This link joins a small robot's shoulder to its elbow and is needed 300 times a year. Take all places from the elbow axis. The elbow unit offers two side faces, 38 mm apart, 28 to 45 mm behind the axis and 13 mm above and below it; the shoulder's bridge is also 38 mm wide, begins 45 mm behind, widens from 76.8 mm behind and lies 3 to 13 mm above. Flat leads 1.5 mm thick run over the bridge and must be covered. The forearm folds down by 130°. From 68 mm behind the axis, the link lies in a chest opening 47 mm wide that reaches 13.6 mm below and 18.4 mm above the axis. A 0.5 kg cup hangs 183 mm ahead, and forearm and hand add 0.3 kg about 90 mm ahead. The joints must not shift when knocked.

Both neighbours offer side faces 38 mm apart, so an upside-down channel fits over them and hides the leads. It is laser-cut and folded from 2.5 mm aluminium, 43 mm wide and 31 mm high outside. Its web lies 2.5 mm above the bridge, enough for the leads.

At the bridge the load is about 4.9 × 0.24 + 2.9 × 0.15 = 1.6 N m. The section modulus is about 1,170 mm³, so the stress is only 1.4 MPa, and stiffness in handling sets the sheet.

On each side two M3 screws clamp each neighbour, and two 2 mm dowels fix the angle, so a knock can't make the joint slip. The holes are made after folding, because a bend's error would misplace them. The dowels have only 0.02 mm of play, too little for holes drilled apart. So each neighbour is first screwed tight to the link and the dowels' holes are reamed through both; the link's are then opened to 2.02 mm, and the pieces stay together as a set.

The channel ends 18 mm behind the elbow axis, and its sides slope back from there, so the forearm can fold under.

The part in OpenSCAD (millimetres):

```openscad
// Upper arm. The elbow axis runs along x at y = -115, z = 0, with +y behind it and +z up.
// BRIDGE_Z counts from the shoulder axis, 36 mm lower.

$fn = 96;

SIDES = [-1, 1];
CLEAR_3 = 3.4;
ARM_RISE = 36;
UPPER_ARM = 115;
LINK_X = 19;    // inner half width
LINK_T = 2.5;   // sheet
LINK_R = 13;    // reach below the axis
LINK_TOP = 18;  // top above the axis
SLIP = 0.02;
BRIDGE_Y = [-70, -44, -38, -22];
BRIDGE_Z = [39, 49];
LAND_Y = [28, 45];
PIN_D = 2;
CORNER_R = 3;
eps = 0.1;

// Hole centres as [y, z]
BRIDGE_MID = (BRIDGE_Z[0] + BRIDGE_Z[1]) / 2;
ROOT_SCREWS = [for (y = [-61.5, -54.5]) [y, BRIDGE_MID - ARM_RISE]];
ROOT_PINS = [for (y = [-66.5, -49.5]) [y, BRIDGE_MID - ARM_RISE]];
LINK_SCREWS = [for (y = [LAND_Y[0] + 3.5, LAND_Y[1] - 3.5]) [y - UPPER_ARM, 0]];
LINK_PINS = [for (z = [-8.5, 8.5]) [(LAND_Y[0] + LAND_Y[1]) / 2 - UPPER_ARM, z]];

start = BRIDGE_Y[2] - 1;
nose = 18 - UPPER_ARM;
bend = LINK_TOP - 2 * LINK_T;
flat = LINK_X - LINK_T;

// A hole through both sides at each place.
module drill(places, d) {
    for (p = places)
        translate([0, p[0], p[1]])
            rotate([0, 90, 0])
                cylinder(d = d, h = 2 * (LINK_X + LINK_T + eps), center = true);
}

// The area under a sheet face whose bends have radius r, down to z = low.
module arch(r, low) {
    hull() {
        for (s = SIDES)
            translate([s * flat, bend]) circle(r);
        translate([-flat - r, low]) square([2 * (flat + r), 1]);
    }
}

// The channel's section, with an inside bend radius of one thickness.
module section() {
    difference() {
        arch(2 * LINK_T, -LINK_R - 2);
        arch(LINK_T, -LINK_R - 3);
    }
}

// The side view; its upper corners lie clear above the channel.
module side_outline() {
    high = LINK_TOP + 2 * CORNER_R;
    offset(r = CORNER_R) offset(delta = -CORNER_R)
        polygon([
            [nose, high],
            [nose, 5],
            [nose + 16, -LINK_R],
            [start, -LINK_R],
            [start, high]
        ]);
}

// An inverted channel, with sides cut back so that the next link can fold under.
module link_channel() {
    intersection() {
        translate([0, start + eps, 0])
            rotate([90, 0, 0])
                linear_extrude(height = start - nose + 2 * eps)
                    section();
        rotate([90, 0, 90])
            linear_extrude(height = 2 * (LINK_X + LINK_T + eps), center = true)
                side_outline();
    }
}

difference() {
    link_channel();
    drill(LINK_SCREWS, CLEAR_3);
    drill(LINK_PINS, PIN_D + SLIP);
    drill(ROOT_SCREWS, CLEAR_3);
    drill(ROOT_PINS, PIN_D + SLIP);
}
```
